A right-angle gearmotor of about 0.9 kg must be carried 40 mm out from the side of a frame arm, a 50 mm high tube. Taking the output axis as zero, the gearmotor's flat face runs from -25 to 42 mm along the arm and 25 mm to each side of its centre line, and the arm ends at -25 mm. Arm and gearmotor share two M5 screw positions: 18 mm toward the arm's end and 16 mm below the centre line, and 32 mm the other way and 16 mm above it. The output axis lies across the arm, parallel to the joint's face, and its torque peaks at 8 N m. Four are needed a year for a robot that is short of mass.

The torque tries to rock the gearmotor off its seat, so the spacer should bear out to the edges of the face. I give it the full 67 x 50 mm outline and a length of 40 mm. At 8 N m, rocking about the edge nearest the arm's end, the far screw pulls with 8 / 0.057 = 140 N.

Most of the middle carries nothing. A window right through leaves walls 5 mm thick and two solid corners, about 16 x 18 and 19 x 18 mm, round the screws. Those corners take the clamping force: 3 kN on about 260 mm² is 11.5 MPa, which PA12 bears.

Printing in nylon powder gives this hollow shape directly and lighter than an aluminium block. The section is the same all along, with 5.5 mm holes for long M5 screws that pass through arm and spacer into the gearmotor.

The part in FreeCAD (millimetres):

```python
"""Head spacer. Sets the whisker gearbox out from the arm."""

import math

import FreeCAD as App
import Part
from FreeCAD import Vector

CLEAR = {3: 3.4, 4: 4.5, 5: 5.5, 6: 6.6}
RAIL_IN = 272
ARM_NOSE = 25
WHISKER_Y, HEAD, HEAD_BOLTS = 337, 50, [(-18, -16), (32, 16)]


def rounded(points, radius):
    """A polygon's face, with its corners rounded."""
    corners = [Vector(x, y, 0) for x, y in points]
    arcs = []
    for i, p in enumerate(corners):
        back = (corners[i - 1] - p).normalize()
        ahead = (corners[(i + 1) % len(corners)] - p).normalize()
        half = back.getAngle(ahead) / 2
        setback = radius / math.tan(half)
        middle = p + (back + ahead).normalize() * (radius / math.sin(half) - radius)
        arcs.append((p + back * setback, middle, p + ahead * setback))
    edges = []
    for i, (start, middle, end) in enumerate(arcs):
        edges.append(Part.Arc(start, middle, end).toShape())
        edges.append(Part.LineSegment(end, arcs[(i + 1) % len(arcs)][0]).toShape())
    return Part.Face(Part.Wire(edges))


def holes(points, d, height):
    """Round holes, as cylinders to cut."""
    return [Part.makeCylinder(d / 2, height, Vector(x, y, -height / 2)) for x, y in points]


def windows(outlines, radius, height):
    return [
        rounded(outline, radius).translated(Vector(0, 0, -height / 2)).extrude(Vector(0, 0, height))
        for outline in outlines
    ]


width = WHISKER_Y - HEAD / 2 - RAIL_IN
profile = rounded([(-ARM_NOSE, -HEAD / 2), (42, -HEAD / 2), (42, HEAD / 2), (-ARM_NOSE, HEAD / 2)], 3)
spacer = profile.translated(Vector(0, 0, -width / 2)).extrude(Vector(0, 0, width))
spacer = spacer.cut(
    windows([[(-20, -7), (-9, -7), (-9, -20), (37, -20), (37, 7), (23, 7), (23, 20), (-20, 20)]], 3, width)
    + holes(HEAD_BOLTS, CLEAR[5], width)
)

result = spacer
Part.show(result)
```
